Under the 80 mm pan of an analytical balance sits a dish that catches what runs off the pan and keeps it away from the opening to the weighing cell. That opening is inside a fixed collar, 16 mm in diameter, which rises 7.5 mm from the chamber's flat floor at the pan's centre; round it hangs the pan's drip skirt, 25 mm across, with its lower edge 7 mm above the floor, and pan and skirt can sink by 1.2 mm and must never touch the dish. A loose draft ring of 125 mm bore stands around it all. The dish is lifted out by hand and washed with water or 70% ethanol, and 3,000 are made a year.

What matters is where the liquid goes when the dish is full. Its middle stands 5.1 mm high and its outer rim about 4 mm, so it overflows outward onto the floor and not toward the collar. Drips from the skirt, at a radius of 12.5 mm, fall on a slope that leads them outward too.

The diameter is 96 mm, 8 mm more than the pan on every side. The flat part alone holds π × (4.2² − 1.9²) × 0.34 = 15 cm³. Over the slope the skirt keeps more than 2 mm of air, and about 1 mm when the pan has sunk. The 17 mm hole leaves 0.5 mm round the collar.

I press it from 0.6 mm stainless 304, which resists the spills and wipes clean. The shape is shallow and its bends have 3 mm radii, so one stroke forms it and no corner holds residue. The rim slopes up 3.4 mm clear of the floor, enough for a fingertip to lift it.

CAD program (FreeCAD, mm):

```python
"""Spill dish."""

import math

import FreeCAD as App
import Part
from FreeCAD import Vector

DISH_D = 96
DISH_T = 0.6
COLLAR_D = 16
DISH = [(0, 4.5), (10, 4.5), (19, 0), (DISH_D / 2 - 6, 0), (DISH_D / 2 + 1, 4)]  # its middle rises above its rim, so that it overflows outward


def dished(points, radius=3):
    """Sheet of the dish's thickness, pressed to a profile (r, z)."""
    pts = [Vector(r, 0, z + DISH_T / 2) for r, z in points]

    # points of the middle line with their directions: three on each bend
    line = [(pts[0], pts[1] - pts[0])]
    for a, p, b in zip(pts, pts[1:], pts[2:]):
        u = (p - a).normalize()
        v = (b - p).normalize()
        half = u.getAngle(v) / 2
        setback = radius * math.tan(half)
        inward = (v - u).normalize()
        line.append((p - u * setback, u))
        line.append((p + inward * (radius / math.cos(half) - radius), u + v))
        line.append((p + v * setback, v))
    line.append((pts[-1], pts[-1] - pts[-2]))

    def side(offset):
        """Points of one face of the sheet."""
        return [p + t.cross(Vector(0, 1, 0)).normalize() * offset for p, t in line]

    def edges(q):
        """Straights and bends through the points of one face."""
        found = []
        for i in range(0, len(q), 3):
            found.append(Part.LineSegment(q[i], q[i + 1]).toShape())
            if i + 3 < len(q):
                found.append(Part.Arc(q[i + 1], q[i + 2], q[i + 3]).toShape())
        return found

    top = side(DISH_T / 2)
    bottom = side(-DISH_T / 2)
    outline = Part.Wire(
        edges(top)
        + [Part.makeLine(top[0], bottom[0])]
        + edges(bottom)
        + [Part.makeLine(bottom[-1], top[-1])]
    )
    return Part.Face(outline).revolve(Vector(0, 0, 0), Vector(0, 0, 1), 360)


dish = dished(DISH)
dish = dish.common(Part.makeCylinder(DISH_D / 2, 20, Vector(0, 0, -10)))
dish = dish.cut(Part.makeCylinder(COLLAR_D / 2 + 0.5, 20, Vector(0, 0, -10)))

result = dish
Part.show(result)
```
